Outlet guard for a pool robot's pump. The jet leaves the tail through a round duct whose axis rises 30° to the rear, but the duct's mouth is cut upright, flush with the body.

Measured in the upright plane, the seat in the mouth is 73 mm across. It is 7 mm deep along the axis and ends on a ledge 1 mm wide. At its top and bottom the duct's wall has a window 7.2 mm wide, from 2.8 to 6.6 mm inside the rim.

A finger of 12 mm must not get through; the propeller turns some 50 mm behind. The jet, 16 m³/h, should keep its direction, since it presses the robot on to the wall. Leave at least 2,200 mm² open, as seen along the axis. The piece is visible, gets sun and chlorine, and is fitted last, from outside, without tools. Yearly need: 30,000.

Two needs pull against each other here: small gaps for fingers, and free passage for the jet. I use many thin spokes. Sixteen of them, 1.3 mm wide, run from a small closed hub to the outer ring. At radius 28 the gap between two spokes is 2π × 28 / 16 − 1.3 = 9.7 mm. Further out it would exceed 12 mm, so a hoop at radius 28 to 29 leaves only 5.5 mm up to the outer ring.

Rings, hub and spokes block about 1,330 of 4,185 mm². Seen along the axis, 2,855 × cos 30° = 2,470 mm² stays open. All walls run parallel to the duct's axis, not square to the upright face, so they guide the jet instead of turning it.

ABS would suit a visible moulding with such thin bars, but the sun dulls it and in time makes it brittle. One broken spoke would leave a gap of 2 × 2π × 28 / 16 − 1.3 = 20.7 mm, wide enough for a finger. So the grille must be moulded in ASA, which stands the sun far better and shrinks like ABS, so that the sizes stay. The ring fills the 7 mm seat and rests on the ledge. Two barbs, 6 mm wide and 0.6 mm high, snap into the windows at top and bottom.

CAD program (CadQuery, mm):

```python
"""Grille. z runs outward along the duct's axis, which rises 30° in the robot; the origin lies on that axis, 105 mm inside the middle of the mouth."""

import math
import cadquery as cq

PUMP_RISE = 30


def toward(start, length, angle):
    return (start[0] + length * math.cos(math.radians(angle)), start[1] + length * math.sin(math.radians(angle)))


THIN = 2
DUCT_LONG = 105
GRILLE_R, GRILLE_DEEP, GRILLE_SPOKES, FLARE = 36.5, 7, 16, 0.1


def mouth(back=0.0, angle=0.0):
    """The mouth's plane, moved back along the duct and turned about its own normal."""
    plane = cq.Workplane("XY", origin=(0, 0, DUCT_LONG - back)).transformed(rotate=(PUMP_RISE, 0, 0))  # upright in the robot
    return plane.transformed(rotate=(0, 0, angle))


def mouth_ring(r, back=0.0):
    return mouth(back).circle(r).val()


def mouth_plug(r, start, end, flare=0.0):
    """A ring of the mouth, drawn along the pump's axis; its radius grows by flare on the way."""
    return cq.Workplane(obj=cq.Solid.makeLoft([mouth_ring(r, start), mouth_ring(r + flare, end)], True))


def mouth_edge(side):
    """(y, z) of the top or bottom of the grille's rim."""
    return toward((0, DUCT_LONG), side * GRILLE_R, PUMP_RISE)


def hoop(outside, inside, front, rear):
    return mouth_plug(outside, rear, front, FLARE).cut(mouth_plug(inside, rear + 1, front - 1, -1.4 * FLARE))


def spoke(angle):
    def face(half, back):
        x0, x1 = 6, GRILLE_R - 1
        return mouth(back, angle).moveTo((x0 + x1) / 2, 0).rect(x1 - x0, 2 * half).val()

    return cq.Workplane(obj=cq.Solid.makeLoft([face(0.65 - FLARE, GRILLE_DEEP - 0.5), face(0.65, 0.3)], True))


grille = (
    hoop(GRILLE_R - 0.1, GRILLE_R - THIN, 0, GRILLE_DEEP)
    .union(hoop(GRILLE_R - 7.5, GRILLE_R - 8.5, 0.15, GRILLE_DEEP - 2))
    .union(hoop(7, 5, 0, GRILLE_DEEP).union(mouth_plug(5.5, THIN, 0)))
)
for k in range(GRILLE_SPOKES):
    grille = grille.union(spoke(360 / GRILLE_SPOKES * k))
for side in (1, -1):  # barbs
    y, z = mouth_edge(side)
    barb = (
        cq.Workplane("YZ")
        .polyline([(y - side, z - 6), (y - 0.2 * side, z - 6), (y + 0.6 * side, z - 3.6), (y + 0.6 * side, z - 3), (y - side, z - 3)])
        .close()
        .extrude(3, both=True)
    )
    grille = grille.union(barb)

result = grille
```
